Close the open side of a robot vacuum's wheel gearcase, with one part for both hands. Datum: the case's rim, and the arm's pivot axis.

- The rim has a 1.8 mm wall and follows arcs of R16.8 about the pivot and R21.9 about the axle, 56.8 along.
- Pilots for 2.2 mm tapping screws are at (21, ±15.6) and (74, ±17).
- Gears stop 1.2 inside the rim.
- Two 2 mm gear pins, at 15 and 33.6 along, end 0.6 beyond the rim. Their spacing scatters between mouldings.
- The axle ends 3.7 beyond the rim and runs in a 5 × 9 × 5 bronze bush, which you hold against about 30 N.
- A fixed 3 mm pin, its tip 1.1 beyond the rim, carries the arm through 30° with up to about 22 N. Its post begins at 5.3.
- A wall stands 6.9 beyond the rim.

Hair and dust are everywhere. 100,000 a year.

The cover has to carry one axle bush, two pins and the arm's outer pivot, and keep dirt out. ABS is enough, because the fast running is on bronze and the pivot only swings slowly on steel. It is injection moulded in a two-part mould.

The plate is 2 mm thick. Pads inside it end 1 mm below the rim, which leaves 0.2 mm to the gears. The bush sits in a blind boss 12.6 mm across, with a wall of 1.8 mm round it; the boss ends 5.8 mm beyond the rim, clear of the wall. The pivot bore is 3.15 mm and also blind.

Two round pin seats would fight the scatter between mouldings. The second gear's pin therefore has a round seat and the first gear's a slot, 0.2 mm longer each way and pointing at the other pin. A low rib round the pivot end enters the case with 0.15 mm of play. Everything is symmetrical about the line from pivot to axle, so one mould serves both hands.

The model, in CadQuery:

```python
"""Gearcase cover. The origin is on the pivot axis, x runs toward the axle and z outward; the case's rim is at z = 12.6."""

import math
import cadquery as cq

DRAFT = 0.7
SLOPE = math.tan(math.radians(DRAFT))
CORNER_R = 1
THIN = 2  # the plate
SMALL_CLEAR = 2.4
SMALL_BOSS = 5
PIN_SEAT = 1.97
PIN_SLOT = 0.2  # each way, in a seat that takes up the scatter between two pins
SIDES = (-1, 1)  # the two signs, for features in pairs
WHEEL_STAGES = [(0.5, 13, 47), (0.6, 12, 50), (0.8, 12, 46)]  # module, teeth of pinion and wheel
WHEEL_CENTRES = [sum(m * (a + b) / 2 for m, a, b in WHEEL_STAGES[:k]) for k in range(4)]
ARM_L = WHEEL_CENTRES[-1]
CASE_R, CASE_DEPTH = (16.8, 21.9), 12.6
HIGH_GEAR = (7.6, 11.4)
CASE_SCREWS = [(x, s * y) for x, y in ((21, 15.6), (74, 17)) for s in SIDES]


def polar(r, angle, about=(0, 0)):
    return about[0] + r * math.cos(math.radians(angle)), about[1] + r * math.sin(math.radians(angle))


def plane_at(z):
    return cq.Workplane("XY", origin=(0, 0, z))


def peg(d, z0, z1, at=(0, 0)):
    """A drafted round feature that is d across at its narrow end, z1."""
    return plane_at(z0).moveTo(*at).circle(d / 2 + SLOPE * (z1 - z0)).extrude(z1 - z0, taper=DRAFT)


def seat(d, floor, mouth, at=(0, 0), grip=2.9):
    """A bore that grips next to its floor, and widens toward its mouth as a lead-in."""
    way = math.copysign(1, mouth - floor)
    return (
        cq.Workplane("XZ")
        .polyline([(0, floor), (d / 2, floor), (d / 2, floor + way * grip), (d / 2 + 0.25, mouth + way), (0, mouth + way)])
        .close()
        .revolve(360, (0, 0), (0, 1))
        .translate((at[0], at[1], 0))
    )


def case_outline(z, grow=0):
    """The band round the case's two ends, drawn at height z."""
    r0, r1 = (r + grow for r in CASE_R)
    axle = (ARM_L, 0)
    angle = math.degrees(math.acos((r0 - r1) / ARM_L))
    return (
        plane_at(z)
        .moveTo(*polar(r0, -angle))
        .lineTo(*polar(r1, -angle, axle))
        .threePointArc((ARM_L + r1, 0), polar(r1, angle, axle))
        .lineTo(*polar(r0, angle))
        .threePointArc((-r0, 0), polar(r0, -angle))
        .close()
    )


top, inner = CASE_DEPTH + THIN, HIGH_GEAR[1] + 0.2

# the plate, with ears for the two screws at the axle's end
ears = plane_at(CASE_DEPTH).pushPoints(CASE_SCREWS[2:]).circle((SMALL_BOSS + 0.5) / 2).extrude(THIN)
plate = (
    case_outline(CASE_DEPTH)
    .extrude(THIN)
    .union(ears)
    .edges("|Z")
    .edges(cq.selectors.BoxSelector((70, -20, CASE_DEPTH), (75, 20, top)))
    .fillet(CORNER_R)
)

# the lip inside the case's wall, round the pivot's end
lip_h = CASE_DEPTH + 0.5 - inner
lip = (
    case_outline(inner, -1.95)
    .extrude(lip_h)
    .cut(case_outline(inner, -3.1).extrude(lip_h))
    .intersect(cq.Workplane("XY", origin=(-20, -30, inner)).box(28, 60, lip_h, centered=False))
)

pin_bosses = plane_at(inner).pushPoints([(x, 0) for x in WHEEL_CENTRES[1:3]]).circle(5 / 2).extrude(top - 0.5 - inner)
axle_boss = plane_at(inner).moveTo(ARM_L, 0).circle(12.6 / 2).extrude(top - 0.5 - inner)

cover = (
    plate.union(lip)
    .union(peg(8, top - 0.5, top + 2.8))
    .union(peg(12.6, top - 0.5, top + 3.8, (ARM_L, 0)))
    .union(pin_bosses)
    .union(axle_boss)
)

cover = (
    cover.cut(plane_at(CASE_DEPTH + 1).circle(3.15 / 2).extrude(THIN + 3))
    .cut(seat(8.96, inner + 5, inner, (ARM_L, 0)))
    .cut(plane_at(inner).pushPoints(CASE_SCREWS).circle(SMALL_CLEAR / 2).extrude(top + 1 - inner))
)

# the second gear's pin has a round seat; the first gear's has a slot that points to it, and grips across
seat_h = top - 1.1 - (inner - 1)
slot = plane_at(inner - 1).center(WHEEL_CENTRES[1], 0).slot2D(PIN_SEAT + 2 * PIN_SLOT, PIN_SEAT).extrude(seat_h)
round_seat = plane_at(inner - 1).moveTo(WHEEL_CENTRES[2], 0).circle(PIN_SEAT / 2).extrude(seat_h)
cover = cover.cut(slot).cut(round_seat)

result = cover
```
